This part joins a stirrer's magnet plate to the motor's shaft. Heights are from the motor's front face.
- Shaft: 2.3 mm, plain, pointing up, its end at 15 mm.
- Plate: 4 mm thick with a 5.5 mm hole, top face at 10 mm. It must be joined for good, without play.
- Two magnets 22 mm across stand on the plate, 17.5 mm either side of the axis. A tool can reach in only between them, from the side.
- The plate's height must come right without measuring, since the magnets pass 2.3 mm under a fixed tray at 21.3 mm.
- Below the plate, the motor's boss ends at 2 mm.
- Torque about 3 N mm, up to 1,600 rpm, rotor about 0.12 kg. The rotor must come off for a motor change.
- Yearly need: 6,000.

A small round part with a fine bore is bar work: turned from S235, which is ductile enough to rivet.

The bore is blind, and its floor does the measuring. It lies 5 mm above the shoulder, so when it rests on the shaft's end at 15 mm, the plate's top face is at 10 mm. The bore is 2.35 mm, 0.05 mm over the shaft, and guides it for 9.6 mm.

The head is 11 mm across and 7 mm high. That leaves 1 mm to each magnet and 2 mm of roof over the bore. One M3 thread runs in from the side to the bore, 2.5 mm above the shoulder, facing the gap between the magnets. A 4 mm set screw there disappears inside the head and can be loosened for a motor change.

Below the shoulder a 5.5 mm spigot fills the plate's hole. Its end is upset to 6.8 mm across and 0.6 mm high, which holds the plate without a further screw and stays 3.4 mm above the motor's boss. Upsetting also squeezes the bore, which has only 0.05 mm to spare, so the spigot is riveted with a hard 2.3 mm pin in the bore, which is then reamed to 2.35 mm again.

The model, in CadQuery:

```python
"""Hub. Its shoulder lies on the carrier at z = 0; the spigot is upset underneath."""

import cadquery as cq

MOTOR_Z = 59.5
SPINDLE_L = 15
CARRIER_Z = MOTOR_Z + 6
CARRIER_T = 4
HUB_D, HUB_H, HUB_BORE, SPIGOT_D, SPIGOT_PLAY, STAKE_D, STAKE_H = 11, 7, 2.35, 5.5, 0.1, 6.8, 0.6
HUB_Z = CARRIER_Z + CARRIER_T
HUB_SEAT = MOTOR_Z + SPINDLE_L - HUB_Z  # the bore's floor rests on the spindle's end and sets the rotor's height

staked = True

upset = CARRIER_T * (SPIGOT_D**2 - HUB_BORE**2) + STAKE_H * (STAKE_D**2 - HUB_BORE**2)
spigot = SPIGOT_D - (0 if staked else SPIGOT_PLAY)
spigot_l = CARRIER_T if staked else upset / (spigot**2 - HUB_BORE**2)

hub = cq.Workplane("XY").circle(HUB_D / 2).extrude(HUB_H).faces(">Z").edges().chamfer(0.3)
hub = hub.union(cq.Workplane("XY").circle(spigot / 2).extrude(-spigot_l))
if staked:
    hub = hub.union(cq.Workplane("XY", origin=(0, 0, -CARRIER_T)).circle(STAKE_D / 2).extrude(-STAKE_H))
hub = hub.cut(cq.Workplane("XY", origin=(0, 0, HUB_SEAT)).circle(HUB_BORE / 2).extrude(-SPINDLE_L))
hub = hub.cut(
    cq.Workplane("XZ", origin=(0, 0, HUB_SEAT / 2)).circle(3 / 2).extrude(HUB_D)  # M3, for the set screw
)

result = hub
```
